Where two links of a robot arm meet, a ring of screw heads and a 1 mm gap must be covered. Heights are from the fixed link's face, positive toward its neighbour.

- Fixed link: neck 147 mm across, from a shoulder at −13.7 mm to 0. Eighteen countersunk heads, 11.2 mm wide and 0.2 mm under the surface, lie at −7 mm.
- Neighbour: 146.6 mm across from +1 mm to a shoulder at +3.8 mm. It turns at up to 120°/s; at one of the three places it is fixed and 147 mm across.
- A stretched rubber ring goes over the cover and must not bear on the turning link's 146.6 mm diameter.
- The cover goes on last, with the links already joined, and comes off for service.
- Make 4,500 a year.

A closed ring can't reach a neck between two joined links, so this is a split band. I laser cut strips of acetal 0.5 mm thick and bend them hot to a 146.92 mm bore, slightly under the neck, so that the band grips it. Opened out flat, its skin strains only 0.25 / 73.7 = 0.3 %, and it springs back.

The band is 16.9 mm wide in a groove of 17.5 mm. It covers the screw heads and the gap, and reaches over the turning link. There it has about 0.2 mm of air, and if the rubber presses it down, acetal slides on the metal where rubber would drag.

The split is 1° wide, about 1.3 mm; the rubber ring covers most of it and holds the band shut. The part needs no mould.

The model, in FreeCAD:

```python
"""Large slide band. z = 0 is its edge beside the fixed link's shoulder, at -13.5 mm from that link's face; z points toward the neighbour."""

import FreeCAD as App
import Part
from FreeCAD import Vector

LAND = 3.8  # the housing is relieved for the band up to LAND
NECK_STEP = 1.5
BAND_T = 0.5
BAND_SPLIT = 1

d = 150
neck = 13.7
neck_r = d / 2 - NECK_STEP

band_radius = neck_r - 0.04  # the split band springs onto the neck
band_width = neck + LAND - 0.6


def ring_outline(bore, outside, z0, z1):
    return [(bore / 2, z0), (outside / 2, z0), (outside / 2, z1), (bore / 2, z1)]


def half_section(points):
    """The face of a turned outline, to revolve about z."""
    corners = [Vector(x, 0, z) for x, z in points]
    return Part.Face(Part.makePolygon(corners + corners[:1]))


def make_slide_band():
    section = half_section(ring_outline(2 * band_radius, 2 * (band_radius + BAND_T), 0, band_width))
    return section.revolve(Vector(0, 0, 0), Vector(0, 0, 1), 360 - BAND_SPLIT)


result = make_slide_band()
Part.show(result)
```
